Two ball bearings on a drone motor's 8 mm shaft have to be held a fixed distance apart. Counting from the lower face of the lower bearing, their inner rings occupy 0 to 5 mm and 18 to 23 mm. The inner rings measure 10.6 mm outside, and the outer rings, which stand still, begin at 10.8 mm. A screw in the shaft's end clamps the whole stack against a shoulder with about 3 kN. The piece between the rings turns with the shaft at up to 5,800 rpm, inside a fixed bore of 14 mm, which a wave spring under the upper bearing narrows to 12.8 mm. Every gram counts in the air. Yearly need: 1,200.

The piece is a spacer in compression, so a plain turned tube does it. Its length is the gap between the inner rings, 13 mm, and its ends must be square, or the clamp would tilt the rings.

The outside is 10 mm. That bears on the inner rings only, with 0.4 mm to spare before the fixed outer rings. The bore is 8.1 mm, so it slides over the shaft and leaves the centring to the bearings. Between the two lie 27 mm² of metal, and 3 kN makes 111 MPa. 7075-T6 aluminium carries that with a wide margin at a third of steel's weight. It clears the 14 mm bore by 2 mm all round, and the spring by 1.4 mm.

The part in OpenSCAD (millimetres):

```openscad
// Bearing sleeve. Z runs up from its lower end, which lies 5 mm over the lower face of the lower bearing.

$fn = 96;

BEARING = [8, 16, 5];  // 688
BEARING_Z = [4, 22];  // the bearings' lower faces, from the motor's seat, 4 mm under the lower bearing
SLEEVE_OUT = 10;
BEARING_SLEEVE = [SLEEVE_OUT, BEARING[0] + 0.1, BEARING_Z[1] - BEARING_Z[0] - BEARING[2]];
eps = 0.01;

module bearing_sleeve() {
    tube(BEARING_SLEEVE[0], BEARING_SLEEVE[1], BEARING_SLEEVE[2]);
}

module tube(outside, bore, length) {
    difference() {
        cylinder(d = outside, h = length);
        translate([0, 0, -eps])
            cylinder(d = bore, h = length + 2 * eps);
    }
}

bearing_sleeve();
```
